The mast cable of a stacker, 11 in diameter, runs up beside a tower to a pulley on the moving mast. High on the tower it sways, and it needs something to steady it.

Measure out from the tower's face. The cable's axis is 42 out and vertical. A thin wire runs 132 out, and a lift chain passes 53 to one side of the cable. The wire's upper end is held by a bracket that rides up and down past the guide with the lift carriage, and reaches in to 118 out. None of the three may be touched. The tower's wall there is 2 mm sheet and can be reached from inside before the tower is closed. It has two 5.5 mm holes, one 10 above and one 10 below the guide's middle, in line with the cable.

The cable rubs a little whenever the mast moves, and must not be chafed. Only side forces of a few newtons act. White suits the tower. 150 a year.

Acetal slides well against a cable's jacket and needs no paint, so the guide is one piece of white 20 mm sheet. At 150 a year I mill the outline and drill the holes; a mould wouldn't pay. A laser doesn't suit acetal this thick: the cut tapers and melts, and the fumes hold formaldehyde.

The cable passes through a 13 mm hole, 42 from the tower, with 1 mm of play all round. The hole is 36 long, so the cable is led along a length. Over sharp mouths a swaying cable would bend and chafe, so both are milled to a 2 mm radius, which leaves 32 of the length straight and 1.5 of the 3.5 mm wall beside the hole. It is closed, which means the cable is threaded through before its plug goes on.

Two M5 threads, 17 deep, go into the end that stands on the tower. The screws come from inside, so no heads show. The threads stop 18.5 short of the cable's hole. The arm runs on to 105, still 27 from the wire and 13 from the wire's bracket, and ends in a nose 52 high.

The model, in build123d:

```python
"""Cable guide. Stands out from the tower and steadies the mast cable, which runs through it.

x runs out from the tower's face, y up from the guide's middle, and z through the sheet's thickness.
"""

from build123d import *

SIDES = (-1, 1)
X, Y, Z = Vector(1, 0, 0), Vector(0, 1, 0), Vector(0, 0, 1)
TOWER_IN = 552
CABLE_GUIDE_Z = 2400
CABLE_GUIDE_L = 105
CABLE_GUIDE_H = 36
CABLE_GUIDE_T = 20
CHAIN_X = -505
SHEAVE_Y = 420
SHEAVE_W = 41
PULLEY_R = 90
PULLEY_W = 40
HOSE_D = 11
HOSE_PITCH = 20
SHEAVE_X = CHAIN_X - 18
PULLEY_X = SHEAVE_X + SHEAVE_W
HOSE_X = PULLEY_X + PULLEY_W / 2
DROP_Y = SHEAVE_Y + PULLEY_R


def at(origin, z_dir=Z, x_dir=None):
    z_dir = Vector(z_dir)
    return Location(Plane(origin, x_dir=x_dir or (Y if abs(z_dir.normalized().X) > 0.99 else (X - z_dir.normalized() * z_dir.normalized().X)), z_dir=z_dir))


def outline(points, radius=0):
    """A polygon with its corners rounded."""
    turning = sum(a[0] * b[1] - a[1] * b[0] for a, b in zip(points, [*points[1:], points[0]]))
    with BuildSketch() as sketch:
        Polygon(*(points if turning > 0 else points[::-1]), align=None)
        if radius:
            fillet(sketch.vertices(), radius)
    return sketch.sketch


CABLE_GUIDE_SCREWS = [(HOSE_X + HOSE_PITCH / 2, CABLE_GUIDE_Z + side * 10) for side in SIDES]

half = CABLE_GUIDE_H / 2
with BuildPart() as guide:
    extrude(outline([(0, -half), (CABLE_GUIDE_L / 2 + 5, -half), (CABLE_GUIDE_L - 30, -half - 16), (CABLE_GUIDE_L, -half - 16), (CABLE_GUIDE_L, half), (0, half)], 3), CABLE_GUIDE_T)
    with Locations(at((TOWER_IN - DROP_Y, half, CABLE_GUIDE_T / 2), Y)):
        Hole(HOSE_D / 2 + 1, CABLE_GUIDE_H)
    # Both mouths of the cable's hole are rounded, so that a swaying cable doesn't chafe
    fillet(guide.edges().filter_by(GeomType.CIRCLE).group_by(SortBy.RADIUS)[-1], 2)
    with Locations(*(at((0, z - CABLE_GUIDE_Z, CABLE_GUIDE_T / 2), -X) for _, z in CABLE_GUIDE_SCREWS)):
        Hole(2.5, 17)

result = guide.part
```
